A low transport vehicle has a floor pan with a round 104 mm well over each front castor. This part bridges the well, holds the castor and supports a deck post. Datum: the castor's swivel axis at the top of its plate; x points outboard.

- Castor: plate 60 x 60 mm, M6 on 48 x 48 mm, bolted from below. Its wheel sweeps a radius of 49 mm.
- Pan floor: 42 mm below the datum, with slots 12.4 x 3.4 mm at x 28, 54.5 mm ahead of and behind the axis.
- Post: 20 mm across, with a spigot 8 mm across and 2.5 mm long, at x 22.
- Load: 450 N up from the castor, whose wheel trails by 23 mm, and down through the post.
- Room: 36 mm inboard, where a switch stands, 66 mm outboard, and 70 mm ahead and behind.
- 400 a year, painted with the pan.

The part has to carry 450 N between a post and a castor that are not in line. With the wheel trailing inboard the offset is 22 + 23 = 45 mm, which makes 20 N·m. I fold a U from 3 mm S235, standing on its legs. The legs run across the vehicle, so they take that moment in their own plane.

Over the legs it measures 112 mm. Their inner faces are 53 mm from the axis, which clears the sweeping wheel by 4 mm and lands them just outside the well. A tenon on each leg, 12 mm wide and 2.5 mm deep, drops into the pan's slot and places the part for welding.

The roof runs from 33 mm inboard to 40 mm outboard, clear of the switch. It has four 8.7 mm holes for clinch nuts, so the castor's screws need no spanner from above, and an 8.4 mm hole for the post. The 2.5 mm spigot ends inside the 3 mm roof and cannot touch the castor's plate.

The part in FreeCAD (millimetres):

```python
"""Castor housing."""

import FreeCAD as App
import Part
from FreeCAD import Vector

FRAME = 3  # chassis
CLINCH = {4: (5.4, 7.9, 2), 6: (8.7, 11, 4)}  # self-clinching nuts: hole, body, height
SIDES = (1, -1)  # one for each leg
FLOOR_GAP = 25
RACK_X = 175
RACK_Y = 212
PLAY = 0.2  # a side, round a boss in a laser-cut window
PAN_TOP = FLOOR_GAP + FRAME
CASTOR_X = 153
CASTOR_H = 70
CASTOR_HOLES = 48
HOUSING_IN, HOUSING_OUT, HOUSING_SPAN = 33, 40, 112  # from the swivel axis inward and outward; over its legs
HOUSING_TOP = CASTOR_H + FRAME
CASTOR_YS = (227, -RACK_Y)  # rear and front pair, from the vehicle's middle
TENON_X, TENON_W, TENON_DEEP = 181, 12, 2.5  # the housing stands in slots of the pan while it is welded
POST_SPIGOT = 8
Z = Vector(0, 0, 1)


def channel(width, height, t, length):
    """A U along x that hangs its legs down from its back; the top of the back lies on z = 0."""
    w = width / 2
    corners = [(-w, -height), (-w, 0), (w, 0), (w, -height),
               (w - t, -height), (w - t, -t), (t - w, -t), (t - w, -height)]
    points = [Vector(0, y, z) for y, z in corners]
    section = Part.Face(Part.makePolygon(points + points[:1]))
    shape = section.extrude(Vector(length, 0, 0))
    # inside, then outside of the bends
    for y, z, radius in ((w - t, -t, t), (w, 0, 2 * t)):
        bends = [e for e in shape.Edges
                 if abs(abs(e.CenterOfMass.y) - y) < 1e-3 and abs(e.CenterOfMass.z - z) < 1e-3]
        shape = shape.makeFillet(radius, bends)
    return shape


POST_AT = (RACK_X - CASTOR_X, -RACK_Y - CASTOR_YS[1])  # from the left castors' swivel axes


def trestle(inner, outer, posts, turn):
    """A U over a castor's well, with tenons on its legs and holes for the post and the castor's nuts; its roof's underside lies on z = 0."""
    shape = channel(HOUSING_SPAN, HOUSING_TOP - PAN_TOP, FRAME, outer - inner)
    shape.translate(Vector(inner, 0, FRAME))

    tenons = []
    for s in SIDES:
        corner = Vector(TENON_X - CASTOR_X - TENON_W / 2,
                        s * (HOUSING_SPAN - FRAME) / 2 - FRAME / 2,
                        PAN_TOP - CASTOR_H - TENON_DEEP)
        tenons.append(Part.makeBox(TENON_W, FRAME, TENON_DEEP, corner))
    shape = shape.multiFuse(tenons).removeSplitter()

    holes = [Part.makeCylinder(POST_SPIGOT / 2 + PLAY, FRAME + 2, Vector(x, y, -1)) for x, y in posts]
    turned = App.Rotation(Z, turn)
    for sx in SIDES:
        for sy in SIDES:
            at = turned.multVec(Vector(sx * CASTOR_HOLES / 2, sy * CASTOR_HOLES / 2, -1))
            holes.append(Part.makeCylinder(CLINCH[6][0] / 2, FRAME + 2, at))
    return shape.cut(holes)


housing = trestle(-HOUSING_IN, HOUSING_OUT, [POST_AT], 0)

result = housing
Part.show(result)
```
